- Shuts the thumb lever that locks a sawhorse leg.
- Datum: the lever's axle, a 4 mm rivet. The lever's cheeks leave 17 mm along it.
- One wall to push on: flat, parallel to the leg, 7.5 mm from the axle and reaching 29 mm up.
- The other: the inside of the lever's paddle, 10.2 mm from the axle, leaning 38 degrees away from the leg and reaching 32 mm up.
- Pressing the paddle closes the angle between them by 13 degrees.
- The thumb, about 28 mm from the axle, should feel 10 to 30 N over the whole travel.
- Sawdust and rain; several thousand presses.
- 200,000 a year.

With an axle already there, a torsion spring round it needs no other seat. Both legs point up, 22 mm long, one on each wall.

The wire is 1.8 mm, in 7.3 turns of 7.4 mm mean diameter. The legs bear at their tips and bend too, each like a third of its length in the coil, which makes 7.33 + 0.63 = 7.96 turns. The rate is 190,000 × 1.8⁴ / (64 × 7.4 × 7.96) = 529 N mm per radian. Fitted 43 degrees tighter than free it gives 400 N mm, or 14 N at the thumb. Fully pressed it gives 520 N mm, or 19 N. The shape drawn is the fitted one.

The coils are pitched at 1.9 mm, just clear of each other, and take under 16 of the 17 mm. The bore is 5.6 mm, so it stays loose on the 4 mm rivet as it winds tighter.

Bending stress reaches about 910 MPa before the curvature is counted, and a coil this tight adds to it. So I use hard 301 stainless wire, which also stands the rain, and stress relieve it after coiling.

CAD program (CadQuery, mm):

```python
"""Lever spring. Coils about z, the axle, with a straight leg at each end.

The paddle's leg points to -y; up the sawhorse leg is 53 degrees from it, toward -x.
"""

from math import asin, atan2, cos, degrees, hypot, radians, sin
import cadquery as cq

MOUNT_T = 1.52
AXLE_OUT = 9
LEVER_T = 2.28
PADDLE_LEAN = 38
PADDLE_OUT = 12.5
WIRE_D = 1.8
COIL_D = 7.4
COIL_PITCH = 1.9
COILS = 7
SPRING_LEG = 22


def leg_angle(wall):
    """How far a spring leg turns toward a wall at this distance from the axle, until its tip bears."""
    return degrees(asin((wall - WIRE_D / 2) / hypot(SPRING_LEG, COIL_D / 2)) - atan2(COIL_D / 2, SPRING_LEG))


SPRING_BACK, SPRING_FRONT = -leg_angle(AXLE_OUT - MOUNT_T), PADDLE_LEAN + leg_angle(PADDLE_OUT - LEVER_T)
SPRING_TURNS = COILS + (180 - SPRING_FRONT + SPRING_BACK) / 360
COIL = cq.Wire.makeHelix(
    COIL_PITCH, COIL_PITCH * SPRING_TURNS, COIL_D / 2, center=cq.Vector(0, 0, -COIL_PITCH * SPRING_TURNS / 2)
)
END_ANGLE = radians(360 * SPRING_TURNS)
SPRING_LEGS = [
    cq.Vector(0, -SPRING_LEG, 0),
    cq.Vector(-SPRING_LEG * sin(END_ANGLE), SPRING_LEG * cos(END_ANGLE), 0),
]

coils = (
    cq.Workplane(cq.Plane(origin=COIL.positionAt(0), xDir=(1, 0, 0), normal=COIL.tangentAt(0)))
    .circle(WIRE_D / 2)
    .sweep(COIL, isFrenet=True)
)
spring = coils
for end, leg in zip(("<Z", ">Z"), SPRING_LEGS):
    spring = spring.union(cq.Workplane(obj=cq.Solid.extrudeLinear(coils.faces(end).val(), leg)))

result = spring
```
